On each leg of our pipe crawler, two spring struts carry the wheel unit. This piece ties both struts to the leg's bracket. Origin: midway between the struts on the side they enter from, with z along them.

Struts stand at (0, ±47). Each has a 27 mm body that stops at z = 0, then a 22 mm pilot 3 long, then an M20 x 1.5 thread from z = 6 to 16. The bracket lies on the far side of your piece. It covers x = -65 to -27 with two cheeks, y = 24 to 36 on each side, and has M5 threads at x = -57 and -35, y = ±30. A motor housing 44 mm across moves along z through the origin.

Worst case, one wheel bears the leg's whole 540 N at y = 125. The struts slide on springs, so they can't hold the tilt endwise: each pulls your piece away from the bracket with 270 N, and its guide twists the piece about x with 34 N m. Wet, with stones. 160 a year.

The motor housing sits right between the struts, so the piece becomes a fork open toward it: a back strip, and two arms that run under the bracket's cheeks and turn out to the struts. It is milled from 7075-T6 plate, with both struts' pilots and threads cut in one set-up so that they stay parallel.

The thickness is 13. The pilot's seat takes 4, and the strut's thread still engages over 7. Round each M20 thread stays 4.5 of metal. The arms clear the motor housing by about 8 mm or more.

Four M5 screws pass through plain 5.5 holes. The weakest section runs through the front two, which leave 6.5 of an arm's 12 mm. 270 N at 35 mm bends it with only about 50 MPa, but the guide's 34 N m and the 17 mm side offset twist the arm on the wheel's side with 38 N m. If the screws' clamping takes none of that first, the two 3.25 mm webs beside the hole bear some 4.4 kN each, one up and one down, which makes about 160 MPa of shear. That is where 6061-T6 yields, so it would leave no reserve. The plate is therefore 7075-T6, which yields in shear at some 290, 1.8 times as much. It corrodes sooner in the wet, so the milled piece is anodised, 10 µm thick, which narrows the pilots' bores by only 0.01. This is the spot to load-test.

The part in CadQuery (millimetres):

```python
"""Strut bridge."""

from math import acos, sin, tan
import cadquery as cq

CLEARANCE = {1.6: 1.8, 2: 2.4, 2.5: 2.9, 3: 3.4, 4: 4.5, 5: 5.5, 6: 6.6, 10: 10.5}  # ISO 273
STRUT_M = 20
AXLE_U = 109
INNER = 60
BRACKET_W = 72
BRACKET_GAP = 48
BRACKET_RELIEF = 14
BRIDGE_T, BRIDGE_HOLES = 13, [(x, y) for x in (52, 74) for y in (-30, 30)]  # 7075-T6 plate, anodised: 6061-T6 would yield beside the front holes
STRUT_S = 47
STRUT_D = 27
STRUT_PILOT = 22
STRUT_PILOT_L = 3
BOTH = (-1, 1)


def outline(points):
    """A closed outline through points (x, y, radius), round at each corner."""
    at, runs = [cq.Vector(x, y) for x, y, _ in points], []
    for k, (_, _, r) in enumerate(points):
        a, b = (at[k - 1] - at[k]).normalized(), (at[(k + 1) % len(at)] - at[k]).normalized()
        half = acos(a.dot(b)) / 2
        runs.append([at[k] + a * (r / tan(half)), at[k] + (a + b).normalized() * (r / sin(half) - r), at[k] + b * (r / tan(half))])
    end = runs[0][0]
    path = cq.Workplane("XY").moveTo(end.x, end.y)
    for start, middle, after in runs:
        if (start - end).Length > 1e-6:
            path = path.lineTo(start.x, start.y)
        path = path.threePointArc((middle.x, middle.y), (after.x, after.y))
        end = after
    return path.close()


def make_strut_bridge():
    """The wheel motor passes through it on z."""
    foot, gap, r = INNER / 2 + BRACKET_RELIEF - AXLE_U, BRACKET_GAP / 2, STRUT_D / 2 + 1
    half = [(foot, BRACKET_W / 2, 2), (-30, BRACKET_W / 2, 12), (-r + 2, STRUT_S + r, r), (r, STRUT_S + r, r), (r, STRUT_S - r, r), (-8, STRUT_S - r, 8), (-18, gap, 8), (foot + 8, gap, 8)]
    return (
        outline(half + [(x, -y, c) for x, y, c in half[::-1]])
        .extrude(BRIDGE_T)
        .faces("<Z")
        .workplane(origin=(0, 0, 0))
        .pushPoints([(0, side * STRUT_S) for side in BOTH])
        .cboreHole(STRUT_M, STRUT_PILOT, STRUT_PILOT_L + 1)
        .faces("<Z")
        .edges("%CIRCLE")
        .filter(lambda e: abs(e.radius() - STRUT_PILOT / 2) < 1e-4)
        .chamfer(0.3)
        .faces(">Z")
        .workplane(origin=(0, 0, BRIDGE_T))
        .pushPoints([(u - AXLE_U, y) for u, y in BRIDGE_HOLES])
        .hole(CLEARANCE[5])
    )


result = make_strut_bridge()
```
